This gear passes a motor's torque to the hollow input of a robot's base reducer. All heights are from the input's upper face.

- Input: a spigot of 117.96 mm, 5 high, and six M8 threads on a 154 mm circle.
- Pinion: 26 teeth, module 2.5, 20 degrees, its axis 165 mm away, its teeth from -1 to 23 mm.
- Above: a ball bearing 130 x 165 x 18 must carry your gear; its lower face is at 26 mm. The housing round it begins at the same height.
- Through the middle: a fixed tube of 110 mm.
- Room: 150 mm radius.

Peak torque is 310 N m in both directions, at up to 905 rpm, in grease. Build 400 a year.

An axis distance of 165 mm at module 2.5 needs 132 teeth in all, so this gear has 106. Its tip diameter is 270 mm, 15 mm inside the room's radius.

At 310 N m the tooth force is 310 / 0.1325 = 2.3 kN. On a 22 mm face the root sees about 95 MPa. I use 16MnCr5, turned, hobbed and case-hardened, for the flanks' wear. The teeth are hobbed 0.15 mm thinner, for backlash and for growth in the quench. That growth, 0.1%, is 0.12 mm on the bore and 0.13 mm on the bearing's seat, more than their fits allow, so both are ground to size after hardening, true to the teeth.

One bore of 118 mm fits the input's spigot and clears the fixed tube by 4 mm all round. Six 9 mm holes have counterbores 11 deep, so 11 mm of steel stays under the heads.

A 138 mm shoulder ends at 26 mm and carries the bearing's inner ring; above it the seat is 130.02 mm, for a light press fit. The shoulder just clears the counterbores, by 0.5 mm.

The model, in CadQuery:

```python
"""Centre gear."""

import math
import cadquery as cq

LEAD = 0.5
TIGHT = 0.02
BACKLASH = 0.02
GROWTH = 0.001  # of a gear in the quench; the spur gears' flanks aren't ground, so they are hobbed thinner by what it takes of the backlash
CLEAR = {8: 9}
SUNK = {8: 15}

BEARINGS = {"61826": (130, 165, 18)}
CHAMBER = 372
J1_MODULE = 2.5
J1_WHEEL = 106
WHEEL_FACE, WHEEL_WIDE, WHEEL_SCREWS, WHEEL_SUNK = 345, 22, (154, 6), 11


def polar(r, angle):
    return r * math.cos(math.radians(angle)), r * math.sin(math.radians(angle))


def thinning(teeth):
    """What is hobbed off each tooth of a spur gear, in modules."""
    return round(BACKLASH + GROWTH * teeth * math.tan(math.radians(20)), 3)


def flank(module, teeth, thinned=BACKLASH):
    """Radius and half angle of an involute tooth, from root to tip."""
    r = module * teeth / 2
    base = r * math.cos(math.radians(20))

    def involute(a):
        return math.tan(a) - a

    def half(at):
        return math.degrees((math.pi / 2 - thinned) * module / (2 * r) + involute(math.radians(20)) - involute(math.acos(base / at)))

    root, top = r - 1.25 * module, r + module
    return [(at, half(at)) for at in (root, (root + top) / 2, top)]


def toothed(sketch, module, teeth):
    """Draws the outline of the teeth on a workplane."""
    rows = flank(module, teeth, thinning(teeth))
    for k in range(teeth):
        a = 360 * k / teeth
        up = [polar(r, a - h) for r, h in rows]
        down = [polar(r, a + h) for r, h in rows[::-1]]
        sketch = sketch.lineTo(*up[0]) if k else sketch.moveTo(*up[0])
        sketch = sketch.threePointArc(up[1], up[2]).lineTo(*down[0]).threePointArc(down[1], down[2])
    return sketch.close()


def tip(module, teeth):
    return module * (teeth + 2)


WHEEL_BORE, WHEEL_SEAT = 118, CHAMBER - 1 - WHEEL_FACE
WHEEL_TOP = WHEEL_SEAT + BEARINGS["61826"][2]

rim = tip(J1_MODULE, J1_WHEEL) / 2
shoulder = 138 / 2
seat = (BEARINGS["61826"][0] + TIGHT) / 2
bore = WHEEL_BORE / 2

# A turned half section with its square outside corners broken.
blank = (
    cq.Workplane("XZ")
    .polyline([
        (bore + LEAD, 0),
        (rim - LEAD, 0),
        (rim, LEAD),
        (rim, WHEEL_WIDE - LEAD),
        (rim - LEAD, WHEEL_WIDE),
        (shoulder, WHEEL_WIDE),
        (shoulder, WHEEL_SEAT - LEAD),
        (shoulder - LEAD, WHEEL_SEAT),
        (seat, WHEEL_SEAT),
        (seat, WHEEL_TOP - LEAD),
        (seat - LEAD, WHEEL_TOP),
        (bore + LEAD, WHEEL_TOP),
        (bore, WHEEL_TOP - LEAD),
        (bore, LEAD),
    ])
    .close()
    .revolve(360, (0, 0), (0, 1))
)

gaps = toothed(cq.Workplane("XY").circle(rim + 3), J1_MODULE, J1_WHEEL).extrude(WHEEL_WIDE)

# sun screws
circle, count = WHEEL_SCREWS
result = (
    blank.cut(gaps)
    .copyWorkplane(cq.Workplane("XY", origin=(0, 0, WHEEL_WIDE)))
    .polarArray(circle / 2, 0, 360, count)
    .cboreHole(CLEAR[8], SUNK[8], WHEEL_SUNK)
)
```
